- This is the surface that a rider of up to 100 kg stands on in socks, on a practice scooter without wheels. It also strikes shins.
- Datum: stem axis at floor level, x forward, z up. Top no higher than z = 45.
- Lower half: bond face at z = 20, 520 × 150 mm with round ends, x = +75 to −445. Its pocket has radii of 50.4 at x = 0 and 18.4 at x = −335, joined by tangents, with walls drafted 1.5°.
- Buried anchor: brim top at z = 13. A ridge rises from it to z = 32, with radii of 43 at x = 0 and 11 at x = −335 and flanks leaning 2°. A round boss, 74 mm across, goes on to z = 38.
- A joint cover, 73 mm across, sits on the boss and stands out of the deck.
- 30,000 a year; dry use.

Shins and socks ask for something soft with a hold, so this half is cross-linked EVA foam, compression moulded. The cavity forms the tread; the core forms the underside.

The top is at z = 40, which leaves 8 mm of foam over the ridge. A winding band and a ring round the stem are sunk 2.5 mm, so 5.5 mm remains at the thinnest place over the ridge, still enough for the foam to fill the mould. Between the bands, grooves 2.5 mm wide and 1.5 mm deep leave tread blocks for the socks to hold on to. The blocks have 3 mm corner radii.

Underneath, a pad reaches 7 mm below the bond face into the lower half's pocket and locates the two. A channel for the ridge and a hole for the boss have 0.1 mm for glue. The hole runs through to the top, so the cover's lower edge sits 2 mm below the foam's surface. The outer edge has a 19 mm radius.

The model, in FreeCAD:

```python
"""Upper deck."""

import FreeCAD as App
import Part
from FreeCAD import Vector
from math import asin, atan2, cos, degrees, radians, sin, tan

DECK_L, DECK_W, DECK_T, DECK_EDGE_R = 520, 150, 40, 19
SEAM_Z = DECK_T / 2
DECK_X = (DECK_W - DECK_L) / 2
FOAM_DRAFT, GLUE_GAP = 1.5, 0.1
BAND_W, BAND_DEPTH, BAND_FLANK, BAND_TAIL, RING_R = 18.5, 2.5, 25, 20, 55.5  # widths on the floor of band and ring
FIELD_X, FIELD_PITCH, FIELD_Y = -136, 81, 26.5
GROOVE_W, GROOVE_DEPTH, BLOCK_R = 2.5, 1.5, 3
FRONT_TREAD = [((-23, 43), (30, 29)), ((-28, 21), (30, 17)), ((-28, -4), (30, -10)), ((-30, -36), (30, -33)),
               ((-29, 25), (-3, 56)), ((-24, -56), (10, 55)), ((-6, -56), (24, -15))]
SLANT_TREAD = [((-30, -20), (20, -49)), ((-30, 3), (30, -33)), ((-30, 30), (30, 20)), ((-33, 62), (33, 42)),
               ((-24, -44), (21, 62)), ((-9, -55), (30, 16)), ((-32, 41), (-10, 59))]
MIDDLE_TREAD = [((-20, 48), (28, 39)), ((-30, 17), (30, 11)), ((-30, -11), (30, -22)), ((-30, -41), (30, -38)),
                ((-38, -56), (-22, -63)), ((-29, 19), (-2, 56)), ((-21, -59), (18, 50)), ((1, -61), (29, -17))]
TREADS = [FRONT_TREAD, SLANT_TREAD, MIDDLE_TREAD, SLANT_TREAD]
WALL = 3
DRAFT = 0.6
EDGE = 1
CORNER_R = 0.8
STEM_FOOT = 13.5
SOCKET_Z = STEM_FOOT - WALL
SKIN, PLATE_L, SOLE_R, SOLE_TAIL_R = 2.5, 335, 50, 18  # PLATE_L: from the stem to the centre of the round tail
PLATE_Z, BRIM_Z = SOCKET_Z - SKIN, SOCKET_Z + SKIN  # the buried anchor's underside and its brim's top
BEAM_R = 43
BEAM_TAIL_R = 11
BEAM_H = 19
BEAM_DRAFT = 2
ROOT_R = 1.5
BEAM_TOP = BRIM_Z + BEAM_H
BOSS_R = 37
BOSS_TOP = 38


def lean(height, angle=DRAFT):
    """How far a drafted wall leans over its height."""
    return height * tan(radians(angle))


def edges_at(shape, z):
    """The edges that lie at one height."""
    return [e for e in shape.Edges if all(abs(v.Z - z) < 1e-5 for v in e.Vertexes)]


def teardrop(z, nose_r, tail_r, length):
    """A round nose about the origin and a smaller round tail toward -X, joined by straight flanks."""
    flank = asin((nose_r - tail_r) / length)
    s, c = sin(flank), cos(flank)
    nose_a, nose_b = Vector(-nose_r * s, -nose_r * c, z), Vector(-nose_r * s, nose_r * c, z)
    tail_a, tail_b = Vector(-length - tail_r * s, tail_r * c, z), Vector(-length - tail_r * s, -tail_r * c, z)
    return Part.Wire([
        Part.Arc(nose_a, Vector(nose_r, 0, z), nose_b).toShape(),
        Part.LineSegment(nose_b, tail_a).toShape(),
        Part.Arc(tail_a, Vector(-length - tail_r, 0, z), tail_b).toShape(),
        Part.LineSegment(tail_b, nose_a).toShape(),
    ])


def deck_half():
    """A plain half with its rounded edge, standing on the bond face."""
    outline = teardrop(SEAM_Z, DECK_W / 2, DECK_W / 2, DECK_L - DECK_W)
    half = Part.Face(outline).extrude(Vector(0, 0, DECK_T - SEAM_Z))
    return half.makeFillet(DECK_EDGE_R, edges_at(half, DECK_T))


def band(width, z):
    """The outline of the sunk band that winds between the tread fields from the tail to the front."""
    turn = FIELD_PITCH / 2
    start = FIELD_X - (len(TREADS) - 0.5) * FIELD_PITCH
    flanks = []
    for shift in (-width / 2, width / 2):
        x = start
        flank = [(Vector(x + shift, DECK_W / 2, z), Vector(x + shift, -FIELD_Y, z))]
        for side in (1, -1) * (len(TREADS) // 2):
            r = turn - side * shift
            mid, y = x + turn, -side * FIELD_Y
            flank.append((Vector(mid - r, y, z), Vector(mid, y - side * r, z), Vector(mid + r, y, z)))
            flank.append((Vector(mid + r, y, z), Vector(mid + r, -y, z)))
            x += FIELD_PITCH
        r = turn + shift
        mid = x - turn
        bend = r * cos(radians(45))
        flank.append((Vector(mid + r, -FIELD_Y, z), Vector(mid + bend, -FIELD_Y - bend, z),
                      Vector(mid, -FIELD_Y - r, z)))
        flank.append((Vector(mid, -FIELD_Y - r, z), Vector(mid - BAND_TAIL, -FIELD_Y - r, z)))
        flanks.append(flank)
    there, back = flanks
    back = [points[::-1] for points in reversed(back)]
    tail_end = (there[-1][-1], Vector(mid - BAND_TAIL - width / 2, -FIELD_Y - turn, z), back[0][0])
    start_end = (back[-1][-1], Vector(start, DECK_W / 2 + width / 2, z), there[0][0])
    return Part.Wire([
        (Part.Arc(*points) if len(points) == 3 else Part.LineSegment(*points)).toShape()
        for points in there + [tail_end] + back + [start_end]
    ])


def tread_blocks(lines):
    """The blocks, with rounded corners, that the grooves of one field leave."""
    cores = Part.makePlane(2 * FIELD_PITCH, 2 * DECK_W, Vector(-FIELD_PITCH, -DECK_W, 0))
    strip_w = GROOVE_W + 2 * BLOCK_R
    for a, b in lines:
        strip = Part.makePlane(4 * DECK_W, strip_w, Vector(-2 * DECK_W, -strip_w / 2, 0))
        strip.rotate(Vector(0, 0, 0), Vector(0, 0, 1), degrees(atan2(b[1] - a[1], b[0] - a[0])))
        strip.translate(Vector(a[0], a[1], 0))
        cores = cores.cut(strip)
    return Part.makeCompound(
        [core.makeOffset2D(BLOCK_R).extrude(Vector(0, 0, -GROOVE_DEPTH)) for core in cores.Faces]
    )


def rebate(floor):
    """The pad below the bond face, which locates in the lower half's pocket."""
    grow = lean(SEAM_Z - PLATE_Z, FOAM_DRAFT)
    floor_grow = grow - lean(SEAM_Z - floor, FOAM_DRAFT)
    pad = Part.makeLoft([
        teardrop(floor, SOLE_R + floor_grow, SOLE_TAIL_R + floor_grow, PLATE_L),
        teardrop(SEAM_Z, SOLE_R + grow, SOLE_TAIL_R + grow, PLATE_L),
    ], True, True)
    return pad.makeFillet(EDGE, edges_at(pad, floor))


def beam(gap=0):
    """The plate's beam with its rounded crown and root, on a thin foot."""
    foot = Part.Face(
        teardrop(BRIM_Z - EDGE, BEAM_R + 2 * SKIN, BEAM_TAIL_R + 2 * SKIN, PLATE_L)
    ).extrude(Vector(0, 0, EDGE))
    top_gap = gap - lean(BEAM_H, BEAM_DRAFT)
    ridge = foot.fuse(Part.makeLoft([
        teardrop(BRIM_Z, BEAM_R + gap, BEAM_TAIL_R + gap, PLATE_L),
        teardrop(BEAM_TOP, BEAM_R + top_gap, BEAM_TAIL_R + top_gap, PLATE_L),
    ], True, True))
    brim = next(face for face in ridge.Faces if len(face.Wires) == 2)
    root = min(brim.Wires, key=lambda wire: wire.Length).Edges
    ridge = ridge.makeFillet(ROOT_R, root)
    return ridge.makeFillet(ROOT_R + SKIN, edges_at(ridge, BEAM_TOP))


def boss(top, gap=0):
    """The drafted boss with its rounded root, standing in the beam's crown."""
    r = BOSS_R + lean(BOSS_TOP - BEAM_TOP) + gap
    height = top - BEAM_TOP
    body = Part.makeCylinder(r + EDGE, EDGE, Vector(0, 0, BEAM_TOP - EDGE)).fuse(
        Part.makeCone(r, r - lean(height), height, Vector(0, 0, BEAM_TOP))
    )
    root = [e for e in body.Edges if isinstance(e.Curve, Part.Circle) and abs(e.Curve.Radius - r) < 1e-5]
    return body.makeFillet(CORNER_R, root)


# the band and the ring, with flanks that open upward
floor_outline = band(BAND_W, DECK_T - BAND_DEPTH)
top_outline = band(BAND_W + 2 * lean(BAND_DEPTH, BAND_FLANK), DECK_T)
winding = Part.makeLoft([floor_outline, top_outline], True, True)
ring_floor = Vector(0, 0, DECK_T - BAND_DEPTH)
ring_lean = lean(BAND_DEPTH, BAND_FLANK)
ring = Part.makeCone(RING_R + BAND_W, RING_R + BAND_W + ring_lean, BAND_DEPTH, ring_floor).cut(
    Part.makeCone(RING_R, RING_R - ring_lean, BAND_DEPTH, ring_floor)
)

# the tread fields between the band's turns
islands_w = 2 * FIELD_Y + FIELD_PITCH
islands = Part.makeBox(
    DECK_L, islands_w, GROOVE_DEPTH, Vector(DECK_X - DECK_L / 2, -islands_w / 2, DECK_T - GROOVE_DEPTH)
).cut(Part.Face(floor_outline).extrude(Vector(0, 0, BAND_DEPTH)))
fields = sorted(islands.Solids, key=lambda field: field.CenterOfMass.x, reverse=True)[1:-1]

deck = deck_half().cut(ring).cut(winding)
for k, (field, lines) in enumerate(zip(fields, TREADS)):
    blocks = tread_blocks(lines)
    blocks.translate(Vector(FIELD_X - k * FIELD_PITCH, 0, DECK_T))
    deck = deck.cut(field.cut(blocks))
deck = deck.fuse(rebate(BRIM_Z))
deck = deck.cut(beam(gap=GLUE_GAP)).cut(boss(DECK_T, GLUE_GAP))

result = deck
Part.show(result)
```
